A 30.8 kg drone stands on the ends of two skids, each a carbon tube 458 mm long, 16 mm outside and 13 mm inside, whose axis must lie 14 mm above the ground. This part covers a tube's front end; 240 are needed a year, and the rear ends take 240 more in another colour, so that crews see which way the aircraft points. At a 2 g landing each end carries 151 N and scrapes forward over concrete or gravel. The metal foot at the middle of the skid has only 4.5 mm of ground clearance and should not touch. The part goes on without tools and must stay on.

Rubber gives both cushion and grip, and 480 alike caps a year pay for a simple two-part mould. EPDM stands weather, and the colour comes with the compound.

The outside is 28 mm, which puts the tube's axis at 14 mm and leaves 6 mm of rubber under the tube. The full-width part is about 21 mm long where it lies under the tube. Spread over the tube's width, 151 / (21 x 16) is 0.45 MPa, a low pressure for rubber. The tube bends too: the load acts about 203 mm out from the edge of the foot, and with a second moment of 1,815 mm⁴ and some 100 GPa along the fibres the end rises by 151 x 203³ / (3 x 100,000 x 1,815) = 2.3 mm. That leaves 2.2 mm of the foot's 4.5 mm for the rubber; that it sags less than 2.2 mm is to be tested.

The bore is 15.6 mm, 0.4 mm under the tube, and 35 mm deep, so the cap holds by its own grip. Beyond the tube's end there are 11 mm of solid rubber with a large radius, which rides over stones. At the other end the wall thins to a 19 mm mouth.

The part in CadQuery (millimetres):

```python
"""Front skid cap."""

import cadquery as cq

SKID_D = 16
CAP_D, CAP_L, CAP_DEPTH = 28, 46, 35

CAP_BORE = SKID_D - 0.4
corners = [
    (CAP_BORE / 2, 0),
    (CAP_D / 2 - 4.5, 0),
    (CAP_D / 2, 8),
    (CAP_D / 2, CAP_L),
    (0, CAP_L),
    (0, CAP_DEPTH),
    (CAP_BORE / 2, CAP_DEPTH),
]

section = (
    cq.Sketch()
    .polygon(corners + corners[:1])
    .vertices(cq.selectors.NearestToPointSelector((CAP_D / 2, 8, 0)))
    .fillet(14)
    .reset()
    .vertices(cq.selectors.NearestToPointSelector((CAP_D / 2, CAP_L, 0)))
    .fillet(CAP_D / 2 - 0.5)
    .reset()
)

result = cq.Workplane("XZ").placeSketch(section).revolve(360, (0, 0, 0), (0, 1, 0))
```
